This shaft centres the spinning bell of a drone's outrunner motor and passes the propeller's lift, up to 150 N, into the inner rings of two 12 x 24 x 6 mm bearings, of which the upper one takes the thrust. Count heights from the top of the upper inner ring. The lower ring ends at -29.8 mm, with a spacer between the two; an M5 screw with a 2 mm thick washer closes the stack from below with 3.5 kN. The bell has a 15 mm bore from 9 to 21 mm, and pulls upward. On top of it lies a 4 mm hub plate with a 19.05 mm hole to be centred. Drive torque goes from bell to hub directly. Speed is 3,650 rpm, in mist; 1,800 shafts a year.

Since no drive torque passes through it, the shaft only has to centre, pull and stay clean, and free-cutting 303 stainless does that without plating. It is turned from bar, with both seats and the spigot in one chucking so that they run true.

The journal is 11.99 mm and slides into the bearings. A shoulder rests on the upper inner ring. The lower end stops 0.5 mm short of the lower ring's face, so the washer clamps the rings and not the shaft. Above the shoulder a 15.04 mm seat is pressed into the bell. The 19 mm head lies on the bell's top and takes the lift, and it also centres the hub plate; at 3.5 mm high it stays below the plate's upper face.

The middle is drilled hollow, 10 mm and then 7 mm, which saves about 17 g. The thinnest ring left under the screw's pull is 74 mm²: 3,500 / 74 = 47 MPa, well below yield.

CAD program (build123d, mm):

```python
"""Motor shaft. z points up, and the top of the upper inner ring, from which the brief counts heights, lies at z = 74."""

from functools import cache
from build123d import *

HEAD_Z = (-39, 45)
PILOT_H = 2
TOWER_TOP = 76
BEARING = (12, 24, 6)  # 6901
WAVE_WASHER = (19.6, 23.6, 0.3, 1.2)
BEARING_Z = (HEAD_Z[1] - PILOT_H + WAVE_WASHER[3], TOWER_TOP - 2 - BEARING[2])
HUB_Z = 95
SHAFT_SEAT = 15
SHAFT_PRESS = 0.04
SPIGOT_D = 19
CUT = Mode.SUBTRACT


def outline(corners, plane=Plane.XY):
    """A face through corners (x, y) or (x, y, radius)."""
    with BuildSketch(plane, mode=Mode.PRIVATE) as sketch:
        Polygon(*[c[:2] for c in corners])
        if sketch.face().normal_at().Z < 0:
            add(-sketch.face(), mode=Mode.REPLACE)
        for x, y, *radius in corners:
            if radius and radius[0]:
                fillet(sketch.vertices().sort_by_distance((x, y, 0))[0], radius[0])
    return sketch.sketch


def spin(profile, mode=Mode.ADD, at=Location()):
    """Revolves a profile of (radius, z) about z."""
    revolve(at * outline(profile, Plane.XZ), Axis(at), mode=mode)


SHAFT_END, SHAFT_D = BEARING_Z[0] + 0.5, BEARING[0] - 0.01  # it slides in, and ends short, so that the washer clamps the inner rings
SHAFT_PROFILE = [(SHAFT_D / 2 - 0.4, SHAFT_END), (SHAFT_D / 2, SHAFT_END + 0.4), (SHAFT_D / 2, BEARING_Z[1] + BEARING[2]), (SHAFT_SEAT / 2 - 0.3, BEARING_Z[1] + BEARING[2]),
                 ((SHAFT_SEAT + SHAFT_PRESS) / 2, BEARING_Z[1] + BEARING[2] + 1), ((SHAFT_SEAT + SHAFT_PRESS) / 2, HUB_Z), (SPIGOT_D / 2, HUB_Z), (SPIGOT_D / 2, HUB_Z + 3), (SPIGOT_D / 2 - 0.5, HUB_Z + 3.5)]
SHAFT_THREAD, SHAFT_PILOT, SHAFT_HOLLOW = 11, 15, [(10, HUB_Z - 18), (7, HUB_Z - 32)]  # the hollow: diameter and floor of each step


@cache
def make_motor_shaft():
    with BuildPart() as shaft:
        top = SHAFT_PROFILE[-1][1]
        spin([*SHAFT_PROFILE, (0, top), (0, SHAFT_END + SHAFT_PILOT + 0.8), (2.1, SHAFT_END + SHAFT_PILOT), (2.1, SHAFT_END + SHAFT_THREAD), (2.5, SHAFT_END + SHAFT_THREAD), (2.5, SHAFT_END)])
        for d, floor in SHAFT_HOLLOW:
            spin([(0, top), (d / 2, top), (d / 2, floor + 0.18 * d), (0, floor)], CUT)
    return shaft.part


result = make_motor_shaft()
```
